The upper shell of an outdoor robot rests on the hull along both sides. One seal a side keeps rain and dust out of the joint.

Measured from the line of screws:
- The shell's flange is flat from 10 mm inboard to 10.5 mm outboard.
- The hull's lip below is 2,278 mm long at 10 mm outboard, and longer further in.
- Twelve round standoffs, 8.7 mm across, pass through the joint at a pitch of 200 mm, centred on its length. They hold the two faces 2.5 mm apart.
- The faces are painted sheet steel and may be slightly wavy.
- The shell is lifted off for repairs and put back, and the seal must stay with it.
- 40 pieces a year.

The standoffs carry the shell, so the seal only has to fill 2.5 mm and follow the waves in the sheet. Closed-cell EPDM foam does that under light pressure and doesn't soak up water. At 3.5 mm thick it is squeezed by 1 mm, a little under a third.

The strip is 20 mm wide, as wide as the flat flange allows. Beside each standoff that leaves 5.5 mm of foam on both sides, so the seal isn't broken at the screws. The twelve holes are 9 mm, 0.3 mm over the standoffs, and locate the strip while it is glued to the shell.

At 2,276 mm it ends 1 mm short of the lip's outer corners at each end. It is cut from sheet by laser in one length, without joints and without a die, which 40 pieces wouldn't pay for.

CAD program (CadQuery, mm):

```python
"""Skirt gasket."""

import cadquery as cq

STANDOFF = {3: 4.2, 4: 7.1, 5: 7.1, 6: 8.7}  # shank of a press-in standoff
FACE_FOAM = 3.5
SKIRT_GASKET_W = 20
SKIRT_GASKET_L = 2276
SKIRT_SCREWS_A_SIDE = 12
SKIRT_PITCH = 200

gasket = (
    cq.Workplane("XY")
    .rect(SKIRT_GASKET_L, SKIRT_GASKET_W)
    .extrude(FACE_FOAM)
    .faces(">Z")
    .workplane(origin=(0, 0, FACE_FOAM))
    .rarray(SKIRT_PITCH, 1, SKIRT_SCREWS_A_SIDE, 1)
    .hole(STANDOFF[6] + 0.3)
)

result = gasket
```
